- Between the elbow bearing of a robot arm and the toothed pulley below it, this part keeps the belt from climbing and passes the clamping force to the bearing.
- Datum: the lower face of the bearing's inner ring. The part may bear on it only inside 35 mm diameter, as a rubber seal begins at about 41 mm.
- The pulley's teeth begin 3.5 mm below the datum, with tips on a 37.4 mm circle. Its 30 mm neck goes up through this part into the bearing.
- The belt's upper edge runs 4 mm below the datum, and its back lies on a 39.8 mm circle.
- A fixed clamping ring, 48 mm inside, surrounds the space down to 3 mm below the datum.
- It turns with the forearm. Load: the clamping of four M3 screws, and the belt's light side push.
- Two per robot: 600 a year.

The belt wants a wide rim, but the bearing allows only a narrow contact, so the ring has a step. It is turned from 6061-T6, 3.5 mm high overall to fill the space between bearing and teeth.

The lower 1 mm is the rim, 41 mm across. It stands 0.6 mm beyond the belt's back, 0.5 mm above its edge, and clears the fixed clamping ring by 3.5 mm all round.

The upper 2.5 mm is a neck of 34.5 mm. It touches the inner ring inside the 35 mm limit and holds the rim well away from the seal.

The bore is 30.12 mm, a loose fit on the pulley's neck. That neck has to enter the bearing's 30 mm bore and centre the pulley there, so this ring is only carried along. The pulley's own screws clamp it, and it needs no holes.

The part in OpenSCAD (millimetres):

```openscad
// Elbow flange.

$fn = 96;

pulley_flange = [41, 1];  // diameter and thickness
pulley_neck = [34.5, 2.5];  // diameter and length
elbow_bearing_d = 30;
wide_pilot_play = 0.12;
eps = 0.01;

module disc(d, z0, z1) {
    translate([0, 0, z0])
        cylinder(d = d, h = z1 - z0);
}

neck_d = pulley_neck[0];
neck_l = pulley_neck[1];
flange_d = pulley_flange[0];
flange_t = pulley_flange[1];

difference() {
    union() {
        disc(flange_d, -neck_l - flange_t, -neck_l);
        disc(neck_d, -neck_l - eps, 0);
    }
    disc(elbow_bearing_d + wide_pilot_play, -neck_l - flange_t - eps, eps);
}
```
